- Keeps a steel piston from rubbing in the aluminium can of a spring balancer.
- Piston: 300 across and 18 thick, with three M6 threads in its rear face on a 276 circle.
- Track in the can: 310 bore, dry. Stroke 130, at the pace of a robot's arm.
- Side load about 800 N, from the weight of piston, bar and springs, and of the guide that rides on the bar between the springs.
- Four M12 screws may press on the piston's rear face, on a 226 circle; keep clear of them.
- Behind the piston 28 are free at the end of the stroke.
- 5 to 45 °C, assembled at 20 °C.
- 200 a year.

Acetal runs dry on aluminium, and the pressure is tiny: 800 / (309 × 24) = 0.11 MPa. At 200 a year I turn the ring from tube; a mould this wide wouldn't pay.

The section is an L. A sleeve 4.2 thick covers the piston's rim, and a lip 6 thick hooks behind it and takes the three screws, with large washers to spread their load on the plastic. The lip's bore is 256, which passes the M12 screws with 9 to spare.

Acetal grows far more than metal, and that sets the play. At 45 °C the ring gains about 0.7 on the can, so it is 309 across in the 310 track. At 5 °C it shrinks by about 0.45 on the piston, so its bore is 300.6. The screw holes are 7 wide to let it move. Chamfers on the outer edges lead it into the track.

CAD program (CadQuery, mm):

```python
"""Guide ring."""

import cadquery as cq

LEAD_IN = 0.8
PISTON = 18
RING_BACK = -24
TRACK = (310, 190)

outer = TRACK[0] / 2 - 0.5

GUIDE_RING = [
    (128, RING_BACK),
    (outer - LEAD_IN, RING_BACK),
    (outer, RING_BACK + LEAD_IN),
    (outer, -LEAD_IN),
    (outer - LEAD_IN, 0),
    (150.3 + LEAD_IN, 0),
    (150.3, -LEAD_IN),
    (150.3, -PISTON),
    (128, -PISTON),
]

ring = cq.Workplane("XZ").polyline(GUIDE_RING).close().revolve(360, (0, 0), (0, 1))

holes = (
    cq.Workplane("XY", origin=(0, 0, RING_BACK))
    .polarArray(276 / 2, 0, 360, 3)
    .circle(7 / 2)  # with room for the acetal to grow
    .extrude(1 - PISTON - RING_BACK)
)

result = ring.cut(holes)
```
